In a robot's wrist, a 4 mm aluminium wall separates a greased reducer from the room of the next motor. A 35 mm bore goes through it, left from machining the reducer's seat from behind. It must be shut permanently.

Measured from the wrist's middle plane, the wall runs from 19.5 to 23.5 mm. The reducer's hub lies flat on the outer face, so nothing may stand out there. On the inner side, the motor is a cylinder of 18 mm radius about the middle plane, fitted later. The heads of six M3 screws, 5.5 mm across, also sit on the inner face, on a 44 mm circle about the bore.

There is no pressure, only grease that must not creep through. The wrist warms up in use. Make 1,500 a year.

Only 1.5 mm is free between wall and motor, so there is no room for a screwed lid or a snap ring. A pressed plug needs almost none.

It is turned from 6061, which expands with the cast wall. The body is 35.05 mm in a 35 mm bore and 4 mm long, so it ends flush with the face that the reducer sits on. Sealing compound goes in with it.

A rim on the motor's side stops the plug when it is flush. The rim is 0.8 mm thick, which leaves 0.7 mm to the motor. Its diameter is 37 mm: the screw heads begin at 19.25 mm radius and the rim ends at 18.5, so they clear by 0.75 mm.

The model, in FreeCAD:

```python
"""J5 wall plug. Its flush end lies on z = 0, which is the wall's outer face, 23.5 mm from the wrist's middle plane; z runs inward, toward the motor."""

import FreeCAD as App
import Part
from FreeCAD import Vector

LEAD_IN = 0.3

J5_WALL = 4
J5_PLUG_BORE = 35  # both seats of J5 are cut in one clamping, that of the reducer from behind, through this bore
J5_PLUG = [(J5_PLUG_BORE + 0.05, J5_WALL), (J5_PLUG_BORE + 2, 0.8)]

(body_d, body_length), (rim_d, rim_length) = J5_PLUG
height = body_length + rim_length

# Points (r, z) along steps, with a chamfer on every edge that stands out
outside = [
    (body_d / 2 - LEAD_IN, 0),
    (body_d / 2, LEAD_IN),
    (body_d / 2, body_length),
    (rim_d / 2 - LEAD_IN, body_length),
    (rim_d / 2, body_length + LEAD_IN),
    (rim_d / 2, height - LEAD_IN),
    (rim_d / 2 - LEAD_IN, height),
]
profile = [(0, 0), *outside, (0, height), (0, 0)]

face = Part.Face(Part.makePolygon([Vector(r, 0, z) for r, z in profile]))
result = face.revolve(Vector(0, 0, 0), Vector(0, 0, 1), 360)
Part.show(result)
```
